- Permanently closes an unused hole in the plate that carries a transformer's low-voltage bushings. Nobody needs to open it again.
- Plate: non-magnetic stainless steel, 36 thick, between the transformer's shell and its cable box. The hole is 45, with a 1 mm chamfer at the box side.
- Both spaces can hold methane, and an explosion in one must not reach the other. A plain joint needs at least 25 of flame path and a gap of at most 0.5.
- Load: 10 bar from either side, 1.6 kN on the hole.
- Three live stems stand 110 from the hole's centre, each with up to 303 A. Magnetic steel between them would heat up.
- Their porcelains are 80 in diameter on the box side.
- 200 a year.

The plug has to be as tight and as non-magnetic as the plate round it. It is turned from 304L, which welds readily to a stainless plate, and whose low carbon keeps the weld from rusting.

A head of 58 x 12 mm lies on the box side and covers the 45 mm hole. Pressure from the box pushes it onto the plate. Pressure from the shell gets through the spigot's gap and under the whole head, and pulls on the weld round its rim: 2.6 kN over 182 mm is only 14.5 N/mm.

The spigot is 44.8 in diameter and 32 long. Between the two chamfers that leaves 30 mm of flame path with a gap of 0.2 on the diameter, so the joint would still stop a flame if the weld cracked. The spigot ends 4 mm short of the plate's far face, so nothing stands out into the shell.

The head keeps 41 mm from the nearest porcelains.

The part in build123d (millimetres):

```python
"""Blanking plug."""

from build123d import *

COLLAR_T = 12
LV_HOLE = 45
PLUG_D, PLUG_L = 58, 32
FLAME_GAP = 0.2  # on the diameter of a spigot
CHAMFER = 1


def half_section(points):
    """The outline (radius, z) of a piece that is round about z."""
    with BuildSketch(Plane.XZ) as section:
        with BuildLine():
            Polyline(*points, close=True)
        make_face()
    return section.sketch


r = (LV_HOLE - FLAME_GAP) / 2
with BuildPart() as part:
    revolve(half_section([(0, -PLUG_L), (r - CHAMFER, -PLUG_L), (r, CHAMFER - PLUG_L), (r, 0), (PLUG_D / 2, 0), (PLUG_D / 2, COLLAR_T), (0, COLLAR_T)]), Axis.Z)

result = part.part
```
